We need a vane that tells a moving table it is home. It hangs from the table's carriage and passes through a slotted optical sensor on the bed below.

Take the carriage's underside as the datum. The sensor's seat is 24 mm below it. The sensor is 7 mm long in the direction of travel; its slot is 5 mm wide, open at the top, with its floor 4 mm above the seat and its rim 12 mm above. The carriage has two M3 threads, 8 mm apart along the travel, on a line 9 mm to the side of the slot's middle.

At home the vane stands centred in the sensor. In a runaway the carriage overshoots home by up to 7 mm, and the beam must stay blocked. Speed is up to 800 mm/s. There are two in each machine, 400 a year.

One bend does it: a 1 mm DC01 strip, laser-cut, folded to an L and zinc plated. No load acts on it beyond its own weight.

The hanging leg is 18 mm long, which puts its tip 6 mm above the sensor's seat. That is 2 mm over the slot's floor and 6 mm below the rim. With 1 mm of metal in a 5 mm slot, 2 mm stays free on each side.

Along the travel it is 16 mm wide. From the centred position it covers 8 mm each way, so the beam stays blocked through the 7 mm overshoot and the controller still knows which end it is at.

The fixing leg has two 3.4 mm holes for the M3 screws, 9 mm from the middle of the vane.

The part in CadQuery (millimetres):

```python
"""Flag."""

import cadquery as cq

CLEAR = {3: 3.4, 4: 4.5, 5: 5.5, 6: 6.6}
CLAMP_H = 24
FLAG_T = 1  # the vane's thickness and inner bend radius
FLAG_L = 16
FLAG_TIP = 6
FLAG_REACH = 9
FLAG_SCREW = 4

FLAG_HOLES = [(-FLAG_SCREW, FLAG_REACH), (FLAG_SCREW, FLAG_REACH)]

end = FLAG_REACH + 4.5
tip = FLAG_TIP - CLAMP_H
bend = 1.5 * FLAG_T

flag = (
    cq.Workplane("YZ")
    .moveTo(end, 0)
    .lineTo(bend, 0)
    .tangentArcPoint((-FLAG_T / 2, -2 * FLAG_T), relative=False)
    .lineTo(-FLAG_T / 2, tip)
    .lineTo(FLAG_T / 2, tip)
    .lineTo(FLAG_T / 2, -2 * FLAG_T)
    .tangentArcPoint((bend, -FLAG_T), relative=False)
    .lineTo(end, -FLAG_T)
    .close()
    .extrude(FLAG_L / 2, both=True)
    .copyWorkplane(cq.Workplane("XY"))
    .pushPoints(FLAG_HOLES)
    .hole(CLEAR[3], FLAG_T)
)

result = flag
```
